In a hi-hat stand's height clamp, metal must not grip metal: the chromed inner tube would scratch at every adjustment. Your part goes between them, 20,000 a year.

The inner tube is 16.0 mm across. The clamp's bore is 18.0 and leaves 19.5 mm of height, from the end of the outer tube up to a lip of about 16.5 mm bore. The part goes in from below before the clamp is fitted, and stays there.

The clamp has a slit and is drawn shut by a wing screw, so the bore gets slightly smaller. Tightened, the joint must hold 300 N along the tube. Loosened, the tube should slide by hand without grease.

To pass on the squeeze, the sleeve has to shrink with the clamp. A slot along its whole length, 2 mm wide and 1.3 at its narrowest, lets it. Taking up 0.1 mm of play in diameter closes the slot by only 0.3.

Nylon PA6 slides on chrome without grease and doesn't scratch it. At a friction of 0.15, 300 N needs 2,000 N of squeeze in all, 1,000 on each side. Over 16 × 19 mm that is 3.3 MPa, which nylon bears for long.

Halfway up, the sleeve is 16.0 inside and 17.9 outside. It goes into the 18 mm bore narrow end first, and its bottom, moulded 18.07 across, is pinched in by 0.07. At 19 long it has 0.5 of play under the lip, which keeps it from riding up with the tube.

It is injection-moulded with an even wall of 0.95 mm. Without draft, the wall would drag on the mould's core over all 19 mm. So `draft` is 0.5°: inside and outside both narrow by 0.33 mm in diameter from bottom to top, and the slot lets this slight cone lie straight between clamp and tube. For that it closes by 0.5 at the bottom and opens by 0.5 at the top.

The model, in CadQuery:

```python
"""Liner."""

from math import radians, tan
import cadquery as cq

LOWER_D = 19
UPPER_D = 16
SLIT = 2
LINER_H = 19
LINER_D = 17.9


def half_section(*corners):
    """The face (r, z) that is revolved about z."""
    return cq.Workplane("XZ").polyline(corners).close()


draft = 0.5  # degrees, inside and out; the diameters above hold halfway up

inner, outer, lean = UPPER_D / 2, LINER_D / 2, LINER_H / 2 * tan(radians(draft))
liner = half_section(
    (inner + lean, 0), (outer + lean, 0), (outer - lean, LINER_H), (inner - lean, LINER_H)
).revolve(360, (0, 0, 0), (0, 1, 0))

slit = (
    cq.Workplane("XY")
    .center(LOWER_D / 2, 0)
    .rect(LOWER_D, SLIT)
    .extrude(LINER_H, taper=1)
)

result = liner.cut(slit)
```
